A saw carriage drives itself round a tree on a fixed external ring gear. The track opens by a gate, and this segment is the gate's share of the gear.

- Whole gear: module 3, 240 teeth, 20-degree pressure angle. The gate spans 213 to 327 degrees, and the teeth must run on across both joints.
- Seats: three lugs, 19 mm wide, at 222, 270 and 318 degrees, with M5 threads at a radius of 347.5 mm. Their tops are the height datum.
- Pinion: 20 teeth, reaching from 4 mm below the datum to 8 mm above.
- The carriage's plate passes 368 mm from the ring's axis.
- Tooth load: 45 N m of slewing torque at the pitch radius of 360 mm, 125 N.
- Rain, sawdust and chain oil; slow running.
- Two a year.

With 240 teeth the involute is almost straight, so each flank is a straight line that a laser cuts cleanly. That makes the whole segment one flat cut in 3.04 mm mild steel, blackened.

A tooth carries 125 ÷ (3.04 × 3 × 0.45) = 30 MPa, which S235 takes easily. The thin sheet also leaves the pinion 4 mm of face below it and 5 mm above, so small height errors don't matter.

The gate's 114 degrees hold exactly 76 teeth. I start half a pitch in, so both joints fall in gaps and no tooth is split. Each end is cut 0.05 degrees short, about 0.3 mm, for the gate to close freely. Teeth are 0.3 mm thinner than nominal for backlash.

The band runs from a radius of 340.5 mm to tips at 363 mm, 5 mm inside the carriage plate. This leaves 4 mm of metal inside the three 5.5 mm screw holes and 6 mm to the tooth roots.

CAD program (CadQuery, mm):

```python
"""Gate gear."""

from math import acos, cos, degrees, pi, radians, sin, tan
import cadquery as cq

SHEET = 3.04
CLEAR = {3: 3.4, 4: 4.5, 5: 5.5, 6: 6.6, 8: 9.0}
SPLIT, SPLIT_GAP = 33, 0.05  # degrees: the gate parts from the ring this far in front of the x axis
GATE_ARC = 180 - 2 * SPLIT
SPLICE_HALF = 9
SIDE_ANGLE = SPLIT - SPLICE_HALF
GATE_ANGLE = SPLIT + SPLICE_HALF
REAR_ANGLE = 30
POST_ANGLES = [-SIDE_ANGLE, REAR_ANGLE, 90, 180 - REAR_ANGLE, 180 + SIDE_ANGLE, 180 + GATE_ANGLE, 270, -GATE_ANGLE]
MODULE = 3
GEAR_TEETH = 240
BACKLASH = 0.3
GEAR_INNER_R = 340.5
GEAR_SCREW_R = 347.5


def polar(r, angle):
    return r * cos(radians(angle)), r * sin(radians(angle))


def flank(teeth):
    """Root, start, a third of the way up and tip of an involute flank, as (radius, degrees from the tooth's middle); with 240 teeth it starts at the root."""
    pitch_r, pressure = MODULE * teeth / 2, radians(20)
    base, root, tip = pitch_r * cos(pressure), pitch_r - 1.25 * MODULE, pitch_r + MODULE
    involute = lambda a: tan(a) - a
    half = lambda r: degrees((pi * MODULE / 2 - BACKLASH) / (2 * pitch_r) + involute(pressure) - involute(acos(min(1, base / r))))
    low = max(base, root)
    return [(r, half(r)) for r in (root, low, (2 * low + tip) / 3, tip)]


def gear_screws(start, arc):
    return [polar(GEAR_SCREW_R, a) for a in POST_ANGLES if (a - start) % 360 < arc]


start = 180 + SPLIT
arc = GATE_ARC

step, first, last = 360 / GEAR_TEETH, start + SPLIT_GAP, start + arc - SPLIT_GAP
(root, at_root), _, _, (tip, at_tip) = flank(GEAR_TEETH)
teeth = [polar(r, start + (k + 0.5) * step + a) for k in range(round(arc / step)) for r, a in ((root, -at_root), (tip, -at_tip), (tip, at_tip), (root, at_root))]

result = (
    cq.Workplane("XY")
    .polyline([polar(GEAR_INNER_R, first), polar(root, first), *teeth, polar(root, last), polar(GEAR_INNER_R, last)])
    .threePointArc(polar(GEAR_INNER_R, (first + last) / 2), polar(GEAR_INNER_R, first))
    .close()
    .pushPoints(gear_screws(start, arc))
    .circle(CLEAR[5] / 2)
    .extrude(SHEET)
)
```
